To open a hot countertop cooker, the user lifts the front of its lid with up to 30 N, by a grip that must stay bearable to bare fingers. From the centre of the lid's cooking face, z up and front at −y, the lid's shell has a radius of 68 mm at z 3, with a tail 72 mm wide that runs back to y 93, leans in 4° and ends in a dome with its crown at z 33 and a radius of 340; its bead, radius 71, is notched 74.8 mm wide at the front. Two wells, 6.9 mm across at their floors at z 22.5, lie at y ±45, and 2.9 mm tapping screws come up through them from inside. The plate below reaches 180 °C, and 500,000 are needed a year.

Grip and fastening are one moulding: a hood over the front edge that runs back over the dome as a raised band. The band reaches both wells, 90 mm apart. Lifting with 30 N at about y −90 then pulls the front screw with 30 × 135 / 90 = 45 N, and no screw shows from outside.

Phenolic, compression-moulded and painted, stands the heat and conducts little. The core carries the lid's own shape, so the handle seats on the dome.

The hood reaches radius 94 and is scooped out from below to a skin of about 2.5 mm; its front lip ends 19 mm above the cooking face, which lets fingers in. A slot about 36.5 × 4.5 mm lets warm air out of the scoop. Ten ribs, about 2 mm thick, and a collar round the slot stiffen the skin there. The cheeks flare to 74 mm and fill the notch with 0.4 mm to spare on each side. Two bosses, 6.5 mm at their ends, stand in the wells.

The part in CadQuery (millimetres):

```python
"""Lid handle."""

import math

import cadquery as cq

DRAFT = 1
CORE_DRAFT = 2
WALL = 2.5
LID = (71, 39, 96)
PLATE_T = 3
PLATE_INSET = 3
AIR_GAP = 1
BODY_INSET = 3
LID_TAPER = 4
LID_EDGE = 5
DOME, BAND = (33, 340), (36, 400)  # crown height and radius
BOSS_D = 6.5
BAND_SCREWS, BAND_SEAT, PILOT_D, PILOT_DEPTH = [(0, -45), (0, 45)], 22.5, 2.5, 7.6
HOOD_HALF, HOOD_NOSE, HOOD_FLARE, HOOD_R, HOOD_LIP, HOOD_CORNER, SKIRT_Z = 31, 29, 37, 94, 19, 10, 0.5
RIBS, RIB_PITCH, RIB_T, HOOD_SLOT = 10, 5.4, 1.8, (37, 5, -81)  # slot: length, width, y
BAND_HALF, BAND_END = 22, 83  # at the rear


def slope(degrees):
    return math.tan(math.radians(degrees))


def figure(*corners):
    """A sketch through these corners; a third number rounds the corner."""
    points = [c[:2] for c in corners]
    s = cq.Sketch().polygon([*points, points[0]])
    for x, y, r in (c for c in corners if len(c) > 2):
        s = s.reset().vertices(cq.selectors.NearestToPointSelector((x, y, 0))).fillet(r)
    return s.reset()


def symmetric(*corners):
    return figure(*corners, *[(-x, *rest) for x, *rest in corners[::-1]])


def drafted(sketch, z0, z1, angle):
    """The sketch at z0, extruded up or down to z1 and narrowing on the way."""
    return cq.Workplane(origin=(0, 0, z0)).placeSketch(sketch).extrude(z1 - z0, taper=angle)


def oblong(length, width, y, z0, z1):
    """A drafted slot, full size at z0."""
    return cq.Workplane(origin=(0, y, z0)).slot2D(length, width).extrude(z1 - z0, taper=CORE_DRAFT)


def turned(*corners):
    """Corners (r, z), revolved about z."""
    return cq.Workplane("XZ").placeSketch(figure(*corners)).revolve(360, (0, 0, 0), (0, 1, 0))


def posts(places, d, z0, z1, angle=DRAFT):
    """Round bosses or holes, d across at z1 and wider toward z0."""
    return (
        cq.Workplane(origin=(0, 0, z0))
        .pushPoints(places)
        .circle(d / 2 + abs(z1 - z0) * slope(angle))
        .extrude(z1 - z0, taper=angle)
    )


def dome(crown, radius):
    return (
        cq.Workplane()
        .sphere(radius)
        .rotate((0, 0, 0), (0, 1, 0), 90)
        .translate((0, 0, crown - radius))
    )


def outline(plan, inset=0):
    """Plan of a housing or plate: a circle with a tail for the hinge."""
    r, half, end = (size - inset for size in plan)
    neck = math.sqrt(r**2 - half**2)  # where the tail leaves the circle
    edge = (
        cq.Workplane()
        .moveTo(half, neck)
        .lineTo(half, end)
        .lineTo(-half, end)
        .lineTo(-half, neck)
        .threePointArc((0, -r), (half, neck))
        .close()
    )
    return (
        cq.Sketch()
        .face(edge.val())
        .vertices("<Y")
        .fillet(8 + inset)
        .reset()
        .vertices(">Y")
        .fillet(16 - inset)
        .reset()
    )


def lid_body():
    """The lid's body."""
    return (
        drafted(outline(LID, BODY_INSET), PLATE_T, DOME[0] + 1, LID_TAPER)
        .intersect(dome(*DOME))
        .faces("%SPHERE")
        .edges()
        .fillet(LID_EDGE)
    )


def hood(wall=0):
    """The lid handle with its band as a block, or the room that lies this far inside it."""
    half, flare, front = HOOD_HALF - wall, HOOD_FLARE - wall, HOOD_R - wall
    plan = (
        symmetric((HOOD_NOSE - wall, -100), (half + 0.5, -50, 100), (BAND_HALF - wall, BAND_END, 8))
        .circle(front, mode="i")
        .reset()
        .vertices("<Y")
        .fillet(HOOD_CORNER - wall)
        .reset()
    )
    block = (
        drafted(plan, 0, BAND[0] + 1, CORE_DRAFT)
        .intersect(dome(BAND[0] - wall, BAND[1]))
        .faces("%SPHERE")
        .edges()
        .fillet(1 if wall else WALL)
    )
    cheeks = (  # the cheeks flare into the rim
        cq.Workplane("XZ", origin=(0, -53, 0))
        .moveTo(-flare, 0)
        .lineTo(flare, 0)
        .lineTo(flare - 0.1, 2)
        .radiusArc((half - 2, 17), 20)
        .lineTo(2 - half, 17)
        .radiusArc((0.1 - flare, 2), 20)
        .close()
        .extrude(30)
    )
    return block.union(cheeks)


def hood_room():
    """The scoop for the fingers."""
    rear = cq.Workplane().box(200, 200, 100, centered=(True, False, True))
    return (
        hood(WALL)
        .cut(rear)
        .cut(turned((0, -1), (LID[0], -1), (LID[0] + 1, 28, 9), (LID[0] + 14, 30), (LID[0] + 14, 40), (0, 40)))
    )


def under_hood():
    """What the handle stands clear of: the space under its cheeks and lip, the lid's body, and the top plate."""
    cheek = turned((0, -20), (130, -20), (130, HOOD_LIP), (LID[0] + 4, HOOD_LIP, 15), (LID[0] + 1, SKIRT_Z), (0, SKIRT_Z))
    return [cheek, lid_body(), drafted(outline(LID, PLATE_INSET - AIR_GAP - 0.3), -1, PLATE_T + AIR_GAP, 12)]


length, width, y = HOOD_SLOT
handle = hood()
for room in [hood_room(), *under_hood()]:
    handle = handle.cut(room)

# ribs, and a collar round the slot
ribs = (
    cq.Workplane(origin=(0, -80, 30))
    .rarray(RIB_PITCH, 1, RIBS, 1)
    .rect(RIB_T + 0.6, 30)
    .extrude(-30, taper=0.7)
    .intersect(turned((LID[0] - 1, 2), (LID[0] + 2.5, 3.2, 1), (LID[0] + 5, 22.5, 9), (HOOD_R - 2, 22), (HOOD_R - 2, 32), (LID[0] - 1, 32)))
    .union(oblong(length + 3.5, width + 3.5, y, 30, HOOD_LIP + 2.5))
    .intersect(hood(WALL / 2))
)

result = (
    handle.union(ribs)
    .union(posts(BAND_SCREWS, BOSS_D, DOME[0] - 1.5, BAND_SEAT))
    .cut(oblong(length, width, y, HOOD_LIP, BAND[0]))
    .cut(posts(BAND_SCREWS, PILOT_D, BAND_SEAT, BAND_SEAT + PILOT_DEPTH, 0.5))
)
```
